An encoder at the back of a servo motor needs a cover that keeps out water jets and knocks, 60,000 times a year. With z from the motor's mounting face, the cover starts at z = 81.5 on a bracket with a 51.96 spigot and O-ring up to z = 87, M3 threads at x −16.2, y 26.3 and quarter turns, four screw heads 5.5 across and 3 high at 16.6, 26.8 and quarter turns, and an outline of four 38.4 flats 60 apart with R29.75 channels. Inside are a 44 mm board at z = 97 to 98.2 and a socket up to z = 101.6; its 8 × 3.2 plug comes down from the top at x = 0.8, z = 99.9, under a cable cap of 16.5 × 15 centred at z = 97.6, whose M2 screws stand at x −5.7, z 102.3 and x 5.7, z 95, and nothing may pass z = 120.

A closed box with bosses and notches, in this number, is a die casting; A380 fills it and cuts well. It pulls off along the axis, so outside and inside both taper 2° and the wall stays about 4 mm.

The mouth is bored to 52, with a chamfer that leads the O-ring in. Pockets 4.2 deep clear the bracket's screw heads. The cover's own M3 screws sit in open corner notches at z = 102.2, where 3 mm heads stay under the rear face at 105.5. The floor of the room is at z = 103, which leaves 1.4 over the socket.

A slot of 10.2 × 4 lets the finished plug through. The wall alone would leave only about 0.3 under the drilled holes for the cap's screws. Two pads inside thicken it to y = 22.5, so these threads stay blind and dry, and the pads still clear the board's edge.

The part in CadQuery (millimetres):

```python
"""Encoder cover."""

import math
import cadquery as cq

SIDE = 60
HALF = SIDE / 2
BRACKET_END = 81.5
LENGTH = 105.5
FLAT_W, FLANK_LEAN, CHANNEL_R = 38.4, 3, 29.75
FLAT_CORNER, CHANNEL_CORNER = 2.5, 0.8
COVER_DRAFT = 2
CORE_DRAFT = 3
COVER_EDGE = 1.4
NOTCH_EDGE = 0.4
BRACKET_SCREW, COVER_SCREW = (16.6, 26.8), (-16.2, 26.3)  # each repeats at quarter turns
NOTCH_R, NOTCH_DEPTH, COVER_SEAT = 3.2, 4.2, 102.2
M3_CLEAR = 3.4
PITCH = {2: 0.4, 2.5: 0.45, 3: 0.5, 4: 0.7}
COVER_BORE_D, COVER_BORE_END, COVER_FLOOR = 52, 87.5, 103
COVER_ROOM_D = 51.2
SOCKET_AT = (0.8, 18)
ENCODER_CAP_Z = 97.6
ENCODER_CAP_SCREWS = [(-5.7, -4.7), (5.7, 2.6)]
PLUG_SLOT = (10.2, 4)
PLUG_SLOT_AT = (SOCKET_AT[0], -2.3)
PLUG_SLOT_DEPTH = 7.5
CAP_THREAD, CAP_PAD_W, CAP_PAD_Y, CAP_PAD_Z = (2, 3.7, 4.5), 5.4, 22.5, 90
ENCODER_SEAT = cq.Plane(
    cq.Location((0, HALF, BRACKET_END), (1, 0, 0), COVER_DRAFT)
    * cq.Location((0, 0, ENCODER_CAP_Z - BRACKET_END), (1, 0, 0), -90)
)


def slope(degrees):
    return math.tan(math.radians(degrees))


def quarters(x, y):
    return [(x, y), (-y, x), (-x, -y), (y, -x)]


def turned(*points):
    """A solid of (radius, z) points, revolved about z."""
    return cq.Workplane("XZ").polyline(points).close().revolve(360, (0, 0, 0), (0, 1, 0))


def tapped_hole(size, thread_depth, drill_depth):
    """A blind thread with its drilled end, from z = 0 downward."""
    drill = (size - PITCH[size]) / 2
    return turned((0, 0), (size / 2, 0), (size / 2, -thread_depth), (drill, -thread_depth), (drill, -drill_depth),
                  (0, -drill_depth - drill * slope(20)))


def body_outline():
    """Four flats on a round core, which leave a channel at each corner."""
    root = FLAT_W / 2 + HALF / 2 * slope(FLANK_LEAN)
    flat = [(-root, HALF / 2), (root, HALF / 2), (FLAT_W / 2, HALF), (-FLAT_W / 2, HALF), (-root, HALF / 2)]
    return (
        cq.Sketch()
        .circle(CHANNEL_R)
        .rect(SIDE - 2, SIDE - 2, mode="i")
        .parray(0, 0, 360, 4)
        .polygon(flat)
        .reset()
        .clean()
        .vertices("not (>X or <X or >Y or <Y)")
        .fillet(CHANNEL_CORNER)
        .reset()
        .vertices(">X or <X or >Y or <Y")
        .fillet(FLAT_CORNER)
        .reset()
    )


def screw_notches(screw, floor, depth):
    """A notch for a screw's head in the corner of each flat, opening from its floor by depth."""
    x, y = screw
    size = 4 * NOTCH_R
    outline = cq.Sketch().rect(size, size).vertices().fillet(NOTCH_R).reset()
    notch = cq.Workplane("XY").placeSketch(outline).extrude(depth, taper=-CORE_DRAFT).val()
    return (
        cq.Workplane("XY", origin=(0, 0, floor))
        .pushPoints(quarters(x + math.copysign(NOTCH_R, x), y + NOTCH_R))
        .eachpoint(lambda loc: notch.moved(loc), True)
    )


def is_notch_corner(edge):
    """Whether an edge of the top face is the round corner of a cover screw's notch."""
    c = edge.Center()
    return any(math.hypot(c.x - x, c.y - y) < NOTCH_R for x, y in quarters(*COVER_SCREW))


def cover_body():
    """The cover's outside, with the notches for its own screws."""
    body = (
        cq.Workplane("XY", origin=(0, 0, BRACKET_END))
        .placeSketch(body_outline())
        .extrude(LENGTH - BRACKET_END, taper=COVER_DRAFT)
        .faces(">Z")
        .edges()
        .fillet(COVER_EDGE)
        .cut(screw_notches(COVER_SCREW, COVER_SEAT, LENGTH - COVER_SEAT + 1))
    )
    # the fillet runs on along the tangent edges, down to the notch's floor
    return body.faces(">Z").edges().filter(is_notch_corner).fillet(NOTCH_EDGE)


def cover_room():
    """The cored room for the encoder, less two pads for the cap's screws."""
    reach = COVER_FLOOR - BRACKET_END + 1
    room = (
        cq.Workplane("XY", origin=(0, 0, BRACKET_END - 1))
        .circle(COVER_ROOM_D / 2)
        .extrude(reach, taper=COVER_DRAFT)
        .faces(">Z")
        .edges()
        .fillet(1.5)
    )
    outline = cq.Sketch().rect(CAP_PAD_W, 8).vertices().fillet(1.5).reset()
    pad = cq.Workplane("XY").placeSketch(outline).extrude(CAP_PAD_Z - COVER_FLOOR, taper=COVER_DRAFT)
    for x, _ in ENCODER_CAP_SCREWS:
        room = room.cut(pad.translate((x, CAP_PAD_Y + 8 / 2, COVER_FLOOR)))
    return room


bore = COVER_BORE_D / 2
cover = (
    cover_body()
    .cut(cover_room())
    .cut(screw_notches(BRACKET_SCREW, BRACKET_END + NOTCH_DEPTH, -NOTCH_DEPTH - 1))
)
# seat for the bracket's spigot
cover = cover.cut(
    turned((0, BRACKET_END), (bore + 0.4, BRACKET_END), (bore, BRACKET_END + 1), (bore, COVER_BORE_END), (0, COVER_BORE_END))
)
cover = cover.cut(
    cq.Workplane("XY", origin=(0, 0, COVER_SEAT))
    .pushPoints(quarters(*COVER_SCREW))
    .circle(M3_CLEAR / 2)
    .extrude(BRACKET_END - COVER_SEAT)
)
# the plug's slot and two threads under the encoder cap
cover = cover.cut(
    cq.Workplane(ENCODER_SEAT).pushPoints([PLUG_SLOT_AT]).slot2D(*PLUG_SLOT).extrude(-PLUG_SLOT_DEPTH)
)
cap_thread = tapped_hole(*CAP_THREAD).val()
cover = cover.cut(
    cq.Workplane(ENCODER_SEAT)
    .pushPoints(ENCODER_CAP_SCREWS)
    .eachpoint(lambda loc: cap_thread.moved(loc), True)
)

result = cover
```
